- Bearing and end stop for a quarter-turn door latch.
- All depths are from the door's front face, along the latch axis.
- Door: 1.5 mm sheet, with a 16.4 mm hole that has flats 14.3 mm apart at left and right.
- Spindle: stainless, 7.94 mm. Its 12 mm collar bears on this part 4 mm in front of the face.
- Knob: its 24 mm recess covers whatever stands in front of the door, from 1 to 6 mm out.
- Stop pin: 3 mm, through the spindle 14.9 mm behind the face, reaching 6.5 mm from the axis. Seen from the front it points right when shut and up when open, and must stop at both.
- A flat 16 mm thrust washer bears on the inner end, 16.7 mm behind the face.
- Torque on the stops: up to 1 N m.
- We need 500 a year.

Free-machining brass suits a part that is nearly all lathe work, and it makes a good bearing for a stainless spindle. The housing is turned and reamed from bar, its flats and notch are milled, and it is chrome plated.

The 8 mm bore runs 20.7 mm, which keeps the spindle square with only 0.06 mm of play. A 22 x 4 mm flange laps the door hole and hides in the knob's recess. Flats 14 mm apart key the barrel to the door, so the knob's torque can't turn it.

The barrel is 16 mm, the size for an M16 x 1 nut. Sheet, 3 mm washer and 8 mm nut end 12.5 mm back. The stop notch starts at 13.1 mm, clear of them.

That notch takes a quarter out of the inner end, 3.6 mm deep for the 3 mm pin. Its two walls stop the pin 90 degrees apart. At 1 N m the pin presses with about 1000/5.25 = 190 N.

CAD program (FreeCAD, mm):

```python
"""Latch housing."""

import FreeCAD as App
import Part
from FreeCAD import Vector

T = 1.5
W, D, H = 356, 283, 483
FRONT = -D / 2
DOOR_D = 16
DOOR_GAP = 1
DOOR_Y = FRONT - DOOR_GAP - DOOR_D
LATCH_REACH = FRONT + T - DOOR_Y
THRUST_T, WAVE_GAP = 1, 0.8
BARREL_D, BARREL_FLATS, BARREL_L, FLANGE_D, FLANGE_T = 16, 14, LATCH_REACH - THRUST_T - WAVE_GAP, 22, 4
SPINDLE_D = 8
STOP_D = 3
STOP_NOTCH = 3.6


def block(x, y, z):
    """A box between two x, two y and two z; a single number is a size about the middle."""
    spans = [s if isinstance(s, tuple) else (-s / 2, s / 2) for s in (x, y, z)]
    return Part.makeBox(*[b - a for a, b in spans], Vector(*[a for a, b in spans]))


def rod(d, z0, z1):
    return Part.makeCylinder(d / 2, z1 - z0, Vector(0, 0, z0))


p = rod(BARREL_D, -BARREL_L, 0)
p = p.makeChamfer(0.8, [e for e in p.Edges if abs(e.CenterOfMass.z + BARREL_L) < 0.01])
p = p.common(block(BARREL_FLATS, W, H))
p = p.fuse(rod(FLANGE_D, 0, FLANGE_T)).removeSplitter()
p = p.cut(rod(SPINDLE_D, -BARREL_L - 1, FLANGE_T + 1))
p = p.cut(block((-STOP_D / 2, FLANGE_D), (-STOP_D / 2, FLANGE_D), (-BARREL_L, STOP_NOTCH - BARREL_L)))  # a quarter turn for the stop pin

result = p.removeSplitter()
Part.show(result)
```
